One of three phases, joined in star, for a propeller motor that must reach 45,000 rpm at 5 mN m from 6.6 V. Each turn per tooth is worth 0.13 mN m/A. The controller gives 5.5 A; the leads add 0.05 ohm between two phases.

Heights are from the frame, angles from the lead exit. Three insulated teeth stand at -5, 115 and 235 degrees, each 1.1 mm wide and 2.9 mm high, centred at 4.4 mm, with wire room from 3.25 to 5.0 mm off the axis. Identical coils fill the teeth between, 40 degrees apart. Under the core, stay outside a 5.9 mm collar; the other phases cross at 2.68 and 2.0 mm.

One end meets its lead 15 to 17.5 mm out, passing over a ledge at 1.2 mm. The other meets the star joint at 242 degrees, 4.9 to 6.0 mm out. Solder nowhere else. Yearly need: 2,000,000.

Soldering only at the ends means one unbroken enamelled copper wire, wound over all three teeth in one run.

Eight turns a tooth give about 1.05 mN m/A, or 9,000 rpm/V. Full torque takes just under 4.8 A. With 0.3 mm wire a phase is roughly 280 mm long, 0.07 ohm, so two phases and leads come to about 0.2 ohm. The motor then needs 5.0 + 1.0 = 6.0 V. Nine turns would need about 6.5 V and leave the controller no margin.

Five turns go outward along the tooth at 0.34 mm pitch, and the rest come back over them. The second layer stops one turn short of the root, because there it would run into the neighbouring coil: their centres would lie 0.31 mm apart, and the wire with its enamel is 0.33 mm across.

The two crossovers bend round the collar at 2.34 mm, midway between the other phases' levels. The lead tail drops onto the ledge and runs straight out; the star tail leaves lower, at 1.92 mm, under the coils.

The part in FreeCAD (millimetres):

```python
"""Winding V."""

import math

import FreeCAD as App
import Part
from FreeCAD import Vector

TEETH = 9
TOOTH_ANGLE = 360 / TEETH
LAMINATION_T = 0.2
LAMINATIONS = 14  # the end lamination among them
PHASES = 3
WIRE_D = 0.3  # the copper; its enamel, 0.33 across, has room but is not drawn
FIRST_LAYER_TURNS = 5
FIRST_TURN = 3.45  # from the axis
TURN_PITCH = 0.34
LAYER_R = (0.75, 1.09)  # the wire's centre line round the tooth's end, first and second layer
COIL_SIDE = 2.45  # straight part of a turn: it leaves room for the epoxy coat at the tooth's corners
WIRE_BEND_R = 0.3
ARBOR_D = 5.9  # the collar of the winder's arbor: the crossovers are laid round it, and set in varnish before it comes out
CROSSOVER_R = (ARBOR_D + WIRE_D) / 2
CROSSOVER_ARC = 54  # that lies on the collar, midway between two coils
CROSSOVER_RUN = 7  # degrees at each end, where it runs straight on
CROSSOVER_BEND_R = 0.6
CROSSOVER_Z = (2.68, 2.34, 2.0)  # one level a phase
TAIL_Z = 2.0
TAIL_LEVEL = 1.2  # phase U's lead tail starts over a mounting screw, and runs level this far
TAIL_KNEE = 4.5  # where the tails turn outward, from the axis
STAR_TAIL_Z = 1.92  # lower, to pass under the next turns
STAR_PITCH = 0.4  # between the three tails of the star point
STAR_ANGLE = 242  # from the leads: under a coil, between two ears
TONGUE_TOP = 1.2
JOINT_X = (11.0, 15.0, 19.0)  # from the axis, phases U, V and W
JOINT_L = 2.5  # the lap of lead and tail
TAIL_ROOM = 0.34  # the wire with its enamel or its solder film
JOINT_TUBE_T = 0.04
TAIL_TUBE_D = TAIL_ROOM + 2 * JOINT_TUBE_T
TAIL_PITCH = 0.5  # on the tongue
TAIL_BEND_R = 1.0  # off the tongue, into the bundle
STAR_X = 4.9  # from the axis
STAR_L = 1.1
SLEEVE_D = 1.8
SLEEVE_FLAT_END = 8.3
SLEEVE_ROUND_START = 10.0
BUNDLE_R = 0.37  # from the sleeve's axis to a lead's
CORE_Z = 3.0  # core, magnets and the bell's rim all start here
CORE_H = LAMINATIONS * LAMINATION_T
KNEE_Z = TONGUE_TOP + TAIL_TUBE_D / 2
LEAD_ANGLE = 101
CORE_ANGLE = 96
LANES = (-1, 0, 1)  # phases U, V and W lie side by side
EPS = 1e-6


def turned(x, y, z, angle):
    """A point turned about the motor's axis."""
    return App.Rotation(Vector(0, 0, 1), angle).multVec(Vector(x, y, z))


def coil_corners(angle):
    """Corners and bend radii of one coil: outward along the tooth in the first layer, and back in the second."""
    steps = [FIRST_TURN + k * TURN_PITCH for k in range(FIRST_LAYER_TURNS)]
    first = [(x, way * LAYER_R[0]) for x in steps for way in (-1, 1)]
    second = [(x, way * LAYER_R[1]) for x in reversed(steps[1:]) for way in (-1, 1)]
    sides = [turned(x, y, CORE_Z + CORE_H / 2, angle) for x, y in first[:-1] + second[1:]]  # the outermost turn climbs from one to the other
    corners = []
    for k, (a, b) in enumerate(zip(sides, sides[1:])):
        radius = (b - a).Length / 2
        rise = Vector(0, 0, (COIL_SIDE / 2 + radius) * (-1) ** k)  # over the tooth, then under it
        corners += [(a + rise, radius), (b + rise, radius)]
    return corners


def below(corner, z):
    """The bend at the foot of a coil's first or last side."""
    return Vector(corner[0].x, corner[0].y, z), WIRE_BEND_R


def bundle_place(phase, x):
    """Where a phase lies in the round part of the sleeve: V on top, U and W below it."""
    turn = App.Rotation(Vector(1, 0, 0), -LANES[phase] * 360 / PHASES)
    return Vector(x, 0, SLEEVE_D / 2) + turn.multVec(Vector(0, 0, BUNDLE_R))


def lead_tail(phase, corner):
    """From the first side of a phase down to the tongue, along it, and on through its splice."""
    foot = below(corner, TAIL_Z)
    knee, off = (Vector(x, LANES[phase] * TAIL_PITCH, KNEE_Z) for x in (TAIL_KNEE, SLEEVE_FLAT_END))
    drop = [foot[0] + (Vector(knee.x, knee.y, TAIL_Z) - foot[0]).normalize() * TAIL_LEVEL] if phase == 0 else []
    onward = [off, *(bundle_place(phase, x) for x in (SLEEVE_ROUND_START, JOINT_X[phase] + JOINT_L))]
    return [foot, *((point, WIRE_BEND_R) for point in (*drop, knee)), *((point, TAIL_BEND_R) for point in onward)]


def star_tail(phase, corner):
    """From the last side of a phase down, and on through the star joint."""
    return [below(corner, STAR_TAIL_Z), *((turned(x, LANES[phase] * STAR_PITCH, KNEE_Z, STAR_ANGLE), WIRE_BEND_R) for x in (TAIL_KNEE, STAR_X + STAR_L))]


def crossover_corners(angle, z):
    """Onto the arbor's collar, round it about that direction, and off it again."""
    run = CROSSOVER_R / math.cos(math.radians(CROSSOVER_RUN))
    first, last = ((turned(run, 0, z, angle + way * (CROSSOVER_ARC / 2 + CROSSOVER_RUN)), CROSSOVER_BEND_R) for way in (-1, 1))
    return [first, (turned(CROSSOVER_R / math.cos(math.radians(CROSSOVER_ARC / 2)), 0, z, angle), CROSSOVER_R), last]


def coil_angles(phase):
    """The three teeth of a phase. The leads leave along +x."""
    return [CORE_ANGLE - LEAD_ANGLE + tooth * TOOTH_ANGLE for tooth in range(LANES[phase], LANES[phase] + TEETH, PHASES)]


def winding_corners(phase):
    """One unbroken wire: lead tail, three coils 120 degrees apart with two crossovers under the core, star tail."""
    angles, level = coil_angles(phase), CROSSOVER_Z[phase]
    coils = [coil_corners(angle) for angle in angles]
    corners = lead_tail(phase, coils[0][0])[::-1]
    for angle, coil, following in zip(angles, coils, coils[1:]):
        corners += [*coil, below(coil[-1], level), *crossover_corners(angle + PHASES * TOOTH_ANGLE / 2, level), below(following[0], level)]
    return corners + coils[-1] + star_tail(phase, coils[-1][-1])


def wire_bends(corners):
    """Each bend of a wire through these corners: its start, middle and end."""
    for (before, _), (corner, radius), (after, _) in zip(corners, corners[1:], corners[2:]):
        come, go = (corner - before).normalize(), (after - corner).normalize()
        half = come.getAngle(go) / 2
        setback = radius * math.tan(half)
        middle = corner + (go - come).normalize() * (radius / math.cos(half) - radius)
        yield corner - come * setback, middle, corner + go * setback


def wire_path(corners):
    """The centre line of a wire through these corners."""
    at = corners[0][0]
    edges = []
    for start, middle, end in wire_bends(corners):
        if (start - at).Length > EPS:
            edges.append(Part.LineSegment(at, start).toShape())
            arc_start, through = start, middle
        else:  # two bends that meet are one half turn
            edges.pop()
            through = at
        edges.append(Part.Arc(arc_start, through, end).toShape())
        at = end
    edges.append(Part.LineSegment(at, corners[-1][0]).toShape())
    return Part.Wire(edges)


phase = 1

corners = winding_corners(phase)
profile = Part.Wire([Part.Circle(corners[0][0], Vector(1, 0, 0), WIRE_D / 2).toShape()])
winding = wire_path(corners).makePipeShell([profile], True, False)

result = winding
Part.show(result)
```
